- Links the shoulder of a 10 kg robot to its elbow, standing to one side of both.
- Datum: shoulder axis, which is y; z along the arm. The elbow axis is parallel, at z = 650.
- Shoulder reducer: output face at y = 133, 132 mm across, eight M10 on 102, dowel 6 at radius 51.
- Elbow reducer: output face at y = 100, 104 mm across, eight M8 on 78, dowel 6 at radius 39.
- Both outputs are open in the middle, 39 mm across at the shoulder and 33 at the elbow, with grease behind: each needs a plugged M10 × 1 port through the arm.
- The shoulder reducer's fixed case is 155 mm across up to y = 128; its screw heads reach y = 101 within radius 91.5. The turntable's cheek ends at y = 92.
- The elbow reducer's fixed case ends at y = 95, and the elbow housing round it at y = 94.
- Peak torque: 1,200 N m at the shoulder, 410 N m at the elbow; up to 70 N m of steady twist.
- Stop buffers strike the edges at y = 131: front at z 105 and 540, rear at z 180 and 582. Up to 12.5 kN.
- At zero, with the arm upright and the forearm level, a 6 mm gauge pin goes through the arm into each neighbour: into the turntable 108 mm from the shoulder axis, at 45° below and behind it (+x is rear), and into the elbow housing 82 mm above the elbow axis.
- Eight leads run inside between two conduit elbows on the far side: 34 mm holes, M5 on 47 × 30. An earth wire ends inside.
- 300 a year. Every kilogram loads the shoulder.

Low mass with stiffness in bending and twist means a closed shell, and leads inside mean a hollow one. I cast it in A356 with 8 mm walls round a core that hangs in the two conduit openings, so no extra core holes need closing.

Seen from the side, hubs of 100 and 78 mm radius are joined by two long hollow arcs, with a waist 146 mm wide. At the full 1,200 N m the waist sees about 13 MPa. The buffers meet these flanks in the middle of the arm's depth, so a blow bends the arm and hardly twists it.

The two output faces are 33 mm apart in y. At the shoulder the arm therefore reaches back over the reducer as a skirt to y = 97, with a stepped pocket that clears case and screw heads by 2 to 4 mm.

The screws go in from the far side through open wells, 164 and 120 mm across, with 18 mm of metal under their heads. Seats 3 mm deep centre both outputs.

CAD program (FreeCAD, mm):

```python
"""Upper arm."""

import math
import FreeCAD as App
import Part
from FreeCAD import Vector

DRAFT = 1  # degrees, on all faces that leave green sand
STOCK = 3  # machining allowance of the castings
LEAD = 0.5  # lead-in chamfer of seats and spigots
BREAK, CAST_R = 0.5, 1.5  # edges that a hand meets: the chamfer of cut ones, and the round of cast ones
TIGHT = -0.02
PITCH = {5: 0.8}
CORE_DRILL = {5: 4.2}
CLEARANCE = {8: 9, 10: 11}
NEAR, FAR = Vector(0, -1, 0), Vector(0, 1, 0)  # the way each side of the arm looks


def polar(r, angle):
    return r * math.cos(math.radians(angle)), r * math.sin(math.radians(angle))


def ring(d, count, start=0):
    return [polar(d / 2, start + 360 * k / count) for k in range(count)]


def corners(width, height, x=0, y=0):
    return [(x + i * width / 2, y + j * height / 2) for i, j in ((1, 1), (-1, 1), (-1, -1), (1, -1))]


def lean(height, draft):
    """How far a drafted wall moves in over a height."""
    return height * math.tan(math.radians(draft))


def arm_flank():
    """The radius of the upper arm's hollow flanks, which touch both hubs, and how far along it their waist lies."""
    low, high = 1e3, 2e4
    for _ in range(50):
        radius = (low + high) / 2
        z2, z3 = (math.sqrt((radius + hub) ** 2 - (radius + WAIST) ** 2) for hub in (HUB_2_R, HUB_3_R))
        low, high = (low, radius) if z2 + z3 > UPPER_ARM else (radius, high)
    return radius, z2


BIG = dict(od=186, body=155, length=63, carrier=132, out_pcd=102, out_screw=10)
SMALL = dict(carrier=104, out_pcd=78, out_screw=8)
SPIGOT = 3  # how far a reducer's output enters its link
ENTRY_PAD, ENTRY_HOLE, ENTRY_SPOTS = (58, 42), 34, (47, 30)  # for conduit NW 23, past axes 2 and 3
UPPER_ARM = 650
HUB_2_R, HUB_3_R, WAIST = 100, 78, 73  # of the upper arm
ZERO_PIN = 6
ZERO_2 = (108, -45)
ZERO_3 = 82
OUT_GRIP = 18  # metal under the screws that hold a link to its reducer
SEAT_2_Y = 70
ARM_NEAR, ARM_FAR, ARM_HUB_FAR, ARM_BEVEL, ARM_WALL = 97, 165, 180, 18.5, 8
PARTING = ARM_NEAR + ARM_BEVEL
WELL_2, WELL_3, WELL_DRAFT, HUB_BEVEL = 164, 120, 2, 8  # screw wells on the far side
LUG_X, LUG_Z, LUG_W, LUG_Y = -113, 6, 43, (100, 158)
ARM_SEAT_2 = SEAT_2_Y + BIG["length"] - SPIGOT
ARM_SEAT_3 = ARM_NEAR
WELL_2_FLOOR, WELL_3_FLOOR = SEAT_2_Y + BIG["length"] + OUT_GRIP, ARM_NEAR + SPIGOT + OUT_GRIP
WELLS = [(WELL_2_FLOOR, 0, WELL_2), (WELL_3_FLOOR, UPPER_ARM, WELL_3)]  # floor, the hub's z, diameter
WELL_RUN_OUT = 1  # the screw seats are this much smaller than the wells, and end in their fillets without an edge
PORT_BOSS = 26  # round the grease ports
ENTRY_Y = ARM_FAR + 3
ARM_ENTRIES = [(18, z) for z in (210, 460)]
ZERO_LUG_Y, ZERO_LUG_W = (99, 125), 13  # on both hubs
ZERO_LUGS = [(0, *ZERO_2), (UPPER_ARM, ZERO_3, 90)]  # the hub's z, and the hole's radius and angle
ARM_EARTH = Vector(ARM_ENTRIES[0][0] - 6, ARM_NEAR + 15, ARM_ENTRIES[0][1])  # boss inside, under the lower entry


def turn(z, *profile):
    """Revolves (radius, y) corners about a hub's axis."""
    points = [Vector(r, y, z) for r, y in profile]
    return Part.Face(Part.makePolygon(points + points[:1])).revolve(Vector(0, 0, z), FAR, 360)


def circles(part):
    return [e for e in part.Edges if isinstance(e.Curve, Part.Circle)]


def block(y, inset, width, height, radius, x, z):
    """A rectangle with round corners, across the Y axis."""
    radius -= inset
    centres = corners(width - 2 * inset - 2 * radius, height - 2 * inset - 2 * radius, x, z)
    arcs = []
    for k, (cx, cz) in enumerate(centres):
        turns = [polar(radius, 90 * k + angle) for angle in (0, 45, 90)]
        arcs.append([Vector(cx + dx, y, cz + dz) for dx, dz in turns])
    edges = []
    for arc, following in zip(arcs, arcs[1:] + arcs[:1]):
        edges.append(Part.Arc(*arc).toShape())
        edges.append(Part.LineSegment(arc[2], following[0]).toShape())
    return Part.Wire(edges)


def slot(y, inset, width, travel, z, r, angle):
    """A slot that points away from a hub's axis; its outer centre lies at radius r."""
    c, s = polar(1, angle)
    w = width / 2 - inset

    def point(along, across):
        return Vector(along * c - across * s, y, z + along * s + across * c)

    inner = r - travel
    return Part.Wire([
        Part.LineSegment(point(inner, -w), point(r, -w)).toShape(),
        Part.Arc(point(r, -w), point(r + w, 0), point(r, w)).toShape(),
        Part.LineSegment(point(r, w), point(inner, w)).toShape(),
        Part.Arc(point(inner, w), point(inner - w, 0), point(inner, -w)).toShape()])


def drafted(section, ends, *sizes):
    """A lug that is widest at the parting face, has draft to both sides, and round rims."""
    near_y, far_y = ends
    wires = [section(y, lean(abs(y - PARTING), DRAFT), *sizes) for y in (near_y, PARTING, far_y)]
    lug = Part.makeLoft(wires, True, True)
    return lug.makeFillet(CAST_R, [e for e in lug.Edges if all(abs(v.Y - PARTING) > 1 for v in e.Vertexes)])


def arm_outline(y, inset=0):
    """Both hubs, and the two hollow arcs that touch them and form the waist."""
    flank, z2 = arm_flank()
    reach = math.hypot(flank + WAIST, z2)
    ax, az = ((HUB_2_R - inset) * side / reach for side in (flank + WAIST, z2))
    reach = math.hypot(flank + WAIST, z2 - UPPER_ARM)
    bx, bz = ((HUB_3_R - inset) * side / reach for side in (flank + WAIST, z2 - UPPER_ARM))
    bz += UPPER_ARM
    arcs = [
        ((-ax, az), (0, inset - HUB_2_R), (ax, az)),
        ((ax, az), (WAIST - inset, z2), (bx, bz)),
        ((bx, bz), (0, UPPER_ARM + HUB_3_R - inset), (-bx, bz)),
        ((-bx, bz), (inset - WAIST, z2), (-ax, az))]
    return Part.Wire([Part.Arc(*[Vector(x, y, z) for x, z in arc]).toShape() for arc in arcs])


def arm_beam(inset, near_y, far_y, bevel):
    side = inset + lean(far_y - near_y - 2 * bevel, DRAFT)
    return Part.makeLoft([
        arm_outline(near_y, inset + bevel),
        arm_outline(near_y + bevel, inset),
        arm_outline(far_y - bevel, side),
        arm_outline(far_y, side + bevel)], True, True)


def upper_arm_skin():
    crown = ARM_HUB_FAR + STOCK
    # the arm deepens toward both hubs
    side = 1.2 + lean(crown - HUB_BEVEL - 140, DRAFT)
    ends = Part.makeLoft([
        arm_outline(140, 1.2),
        arm_outline(crown - HUB_BEVEL, side),
        arm_outline(crown, side + HUB_BEVEL)], True, True)
    gap = [Vector(-120, y, z) for y, z in ((crown + 1, 12), (139, 142), (139, 520), (crown + 1, UPPER_ARM - 14))]
    ends = ends.cut(Part.Face(Part.makePolygon(gap + gap[:1])).extrude(Vector(240, 0, 0)))
    bodies = []
    for end in ends.Solids:
        # where the slope meets the side walls
        edges = [e for e in end.Edges if e.BoundBox.YLength > 10 and e.BoundBox.ZLength > 10]
        bodies.append(end.makeFillet(CAST_R, edges))

    # over the reducer's screws
    r = HUB_2_R - 0.3
    skirt = turn(0, (0, PARTING), (r, PARTING), (r - lean(ARM_BEVEL, DRAFT), ARM_NEAR), (0, ARM_NEAR))
    bodies.append(skirt.makeFillet(CAST_R, [e for e in circles(skirt) if e.Curve.Center.y < ARM_NEAR + 1]))

    bodies.append(drafted(block, LUG_Y, 24, LUG_W, 3, LUG_X + 12, LUG_Z))
    for z, r, angle in ZERO_LUGS:
        bodies.append(drafted(slot, ZERO_LUG_Y, ZERO_LUG_W, 30, z, r, angle))

    arm = arm_beam(0, ARM_NEAR, ARM_FAR, ARM_BEVEL).fuse(bodies).removeSplitter()

    rim, body = BIG["od"] / 2 + 1.5, BIG["body"] / 2 + 4
    pocket = turn(0, (0, ARM_NEAR), (rim, ARM_NEAR), (rim - 0.5, ARM_NEAR + 7), (body, ARM_NEAR + 7),
                  (body - 1, ARM_SEAT_2), (0, ARM_SEAT_2))
    pocket = pocket.makeFillet(2, [e for e in circles(pocket) if e.Curve.Radius < body + 0.5])
    arm = arm.cut(pocket)
    for floor, z, d in WELLS:
        low = floor + STOCK
        well = turn(z, (0, low), (d / 2, low), (d / 2 + lean(80, WELL_DRAFT), low + 80), (0, low + 80))
        arm = arm.cut(well.makeFillet(3, [e for e in circles(well) if e.Curve.Center.y < low + 1]))
    arm = arm.removeSplitter()

    # the mouths of the pocket and of both wells
    mouths = [e for e in arm.Edges
              if all(abs(v.Y - ARM_NEAR) < 0.01 and abs(math.hypot(v.X, v.Z) - rim) < 0.01 for v in e.Vertexes)]
    for floor, z, d in WELLS:
        mouths += [e for e in arm.Edges
                   if all(v.Y > ARM_FAR - 1
                          and abs(math.hypot(v.X, v.Z - z) - d / 2 - lean(v.Y - floor - STOCK, WELL_DRAFT)) < 0.01
                          for v in e.Vertexes)]
    arm = arm.makeFillet(CAST_R, mouths)

    pads = []
    for x, z in ARM_ENTRIES:
        width, height = (side + 6 for side in ENTRY_PAD)
        pad = Part.makeLoft([
            block(ENTRY_Y - 4, 0, width, height, 8, x, z),
            block(ENTRY_Y, lean(4, 10), width, height, 8, x, z)], True, True)
        pads.append(pad.makeChamfer(BREAK, [e for e in pad.Edges if all(v.Y > ENTRY_Y - 0.01 for v in e.Vertexes)]))
    return arm.fuse(pads).removeSplitter()


def upper_arm_room():
    room = arm_beam(ARM_WALL, ARM_NEAR + ARM_WALL, ARM_FAR - ARM_WALL, ARM_BEVEL - 3)
    for z, r in ((0, HUB_2_R + 1), (UPPER_ARM, HUB_3_R - 6)):  # walls round the wells
        room = room.cut(Part.makeCylinder(r, 200, Vector(0, 0, z), FAR))
    room = room.fuse([Part.makeCylinder(ENTRY_HOLE / 2, 20 + STOCK, Vector(x, ENTRY_Y - 20, z), FAR)
                      for x, z in ARM_ENTRIES])
    earth = Part.makeCone(10, 10 - lean(ARM_WALL, 15), ARM_WALL, ARM_EARTH - FAR * ARM_WALL, FAR)
    return room.cut(earth).removeSplitter()


def drill(face, y, spots, d, depth):
    """Cutters for like holes at (x, z) spots, which start 0.5 over their face."""
    return [Part.makeCylinder(d / 2, depth + 0.5, Vector(x, y, z) + face * 0.5, face * -1) for x, z in spots]


boss = PORT_BOSS / 2
arm = upper_arm_skin().cut(upper_arm_room())
arm = arm.cut(Part.makeBox(400, 20, 1100, Vector(-200, ARM_HUB_FAR, -200)))
for floor, z, d in WELLS:
    mouth = d / 2 + lean(ARM_HUB_FAR - floor - STOCK, WELL_DRAFT) + BREAK
    arm = arm.cut(Part.makeCone(mouth, mouth - 4 * BREAK, 4 * BREAK, Vector(0, ARM_HUB_FAR, z), NEAR))
for floor, z, d in WELLS:
    arm = arm.cut(Part.makeCylinder((d - WELL_RUN_OUT) / 2, 2 * STOCK, Vector(0, floor, z), FAR))
for y, z, d in ((ARM_SEAT_2, 0, BIG["carrier"]), (ARM_SEAT_3, UPPER_ARM, SMALL["carrier"])):
    arm = arm.cut(turn(z, (0, y + SPIGOT), (d / 2, y + SPIGOT), (d / 2, y + LEAD), (d / 2 + LEAD, y), (0, y)))
for floor, z, d in WELLS:
    low, high = floor - OUT_GRIP - SPIGOT, floor + STOCK
    arm = arm.fuse(turn(z, (0, low), (boss, low), (boss, high - BREAK), (boss - BREAK, high), (0, high)))
arm = arm.removeSplitter()

holes = []
for y, z, reducer in ((ARM_SEAT_2, 0, BIG), (ARM_SEAT_3, UPPER_ARM, SMALL)):
    pin = [(reducer["out_pcd"] / 2, z)]
    holes += drill(NEAR, y + SPIGOT, pin, 6 + TIGHT, 8)
    holes += drill(NEAR, y + SPIGOT, pin, 6 + TIGHT - 0.2, 9)
for z, r, angle in ZERO_LUGS:
    dx, dz = polar(r, angle)
    holes += drill(NEAR, ZERO_LUG_Y[0], [(dx, z + dz)], ZERO_PIN, ZERO_LUG_Y[1] - ZERO_LUG_Y[0] + 0.5)
    # holes that stay open to the hand are countersunk
    sink = ZERO_PIN / 2 + BREAK + 0.5
    holes.append(Part.makeCone(sink, 0, sink, Vector(dx, ZERO_LUG_Y[0] - 0.5, z + dz), FAR))
earth = [(ARM_EARTH.x, ARM_EARTH.z)]
holes += drill(FAR, ARM_EARTH.y, earth, 5, 8)
holes += drill(FAR, ARM_EARTH.y, earth, CORE_DRILL[5], 8 + 3 * PITCH[5])
for (floor, z, d), reducer in zip(WELLS, (BIG, SMALL)):
    spots = [(x, z + dz) for x, dz in ring(reducer["out_pcd"], 8, 22.5)]
    holes += drill(FAR, floor, spots, CLEARANCE[reducer["out_screw"]], OUT_GRIP + 0.5)
    holes += drill(FAR, floor + STOCK, [(0, z)], 10, OUT_GRIP + STOCK + SPIGOT + 0.5)
for x, z in ARM_ENTRIES:
    holes += drill(FAR, ENTRY_Y, corners(*ENTRY_SPOTS, x, z), 5, ARM_WALL + 3 + 0.5)
arm = arm.cut(holes)

result = arm.removeSplitter()
Part.show(result)
```
